Two small distance sensors watch for stairs ahead of a delivery robot. Each needs a holder; that makes 1,000 a year.

The sensor is 35 x 21 x 13 mm and weighs 8 g. Its back has two M3 threads 24 mm apart, and the lead leaves from the middle between them. It looks forward and 25 degrees down, through a window 38 mm wide in a level steel plate.

Datum: the plate's top face at the window's rear edge. The middle of the sensor's back stands 15.4 mm above it and 0.8 mm behind it. From there the beam meets the floor about 545 mm ahead, and that distance may vary by 50 mm.

There is room for 39 mm of width, and for 40 mm behind the datum. The plate is 3 mm thick and can be drilled and tapped there. Dry, indoors, under a cover.

One bend gives both faces: a foot on the plate and a seat that leans 25 degrees forward from upright, so that the sensor on its front looks 25 degrees down.

The aim depends on that bend. The sensor sits about 254 mm above the floor, where one degree moves the spot by about 25 mm. Ordinary press-brake accuracy of a degree therefore uses half of the 50 mm allowed, and no adjustment is needed.

The load is next to nothing, so 2 mm DC01, laser-cut, bent and zinc-plated, is chosen for a stiff, repeatable bend. The part is 35 mm wide, like the sensor. Its foot is 28 mm long, with two 3.4 mm holes 20 mm apart for M3 screws into the plate. The seat has two 3.4 mm holes for the sensor's screws and a 10 mm hole between them for the lead.

CAD program (OpenSCAD, mm):

```openscad
// Drop bracket. Its origin lies on the plate's top face, 8 behind the window's rear edge; the sensor looks toward -y.

$fn = 96;

SHEET = 2;
CLEAR_3 = 3.4;  // ISO 273 clearance hole
DROP_TILT = 25;
DROP_RISE = 17;
DROP_W = 35;
DROP_H = 21;
DROP_SCREW_PITCH = 24;
DROP_FOOT = 28;
DROP_FOOT_SCREWS = [[-10, 19], [10, 19]];
DROP_HOLES = [for (side = [-1, 1]) [side * DROP_SCREW_PITCH / 2, 0]];
BEND_STEPS = 24;
eps = 0.01;

function arc(centre, radius, from, to) =
    [for (i = [0 : BEND_STEPS])
        let (angle = from + (to - from) * i / BEND_STEPS)
        centre + radius * [cos(angle), sin(angle)]];

// The section of the bent sheet, with y to the right and z up.
module section() {
    top = (DROP_RISE + DROP_H / 2) * [-sin(DROP_TILT), cos(DROP_TILT)];
    bend = 2 * SHEET * [tan((90 - DROP_TILT) / 2), 1];  // centre of both bend radii
    polygon(concat(
        [top],
        arc(bend, 2 * SHEET, 180 + DROP_TILT, 270),
        [[DROP_FOOT, 0], [DROP_FOOT, SHEET]],
        arc(bend, SHEET, 270, 180 + DROP_TILT),
        [top + SHEET * [cos(DROP_TILT), sin(DROP_TILT)]]
    ));
}

// Holes upward from z = 0.
module drill(points, diameter, depth) {
    for (point = points)
        translate([point[0], point[1], -eps])
            cylinder(d = diameter, h = depth + 2 * eps);
}

// The sensor's seat on its bracket, with z into the sheet.
module drop_seat() {
    translate([0, -DROP_RISE * sin(DROP_TILT), DROP_RISE * cos(DROP_TILT)])
        rotate([DROP_TILT - 90, 0, 0])
            children();
}

difference() {
    rotate([90, 0, 90])
        linear_extrude(DROP_W, center = true)
            section();
    drill(DROP_FOOT_SCREWS, CLEAR_3, SHEET);
    drop_seat() {
        drill(DROP_HOLES, CLEAR_3, 2 * SHEET);
        drill([[0, 0]], 10, 2 * SHEET);
    }
}
```
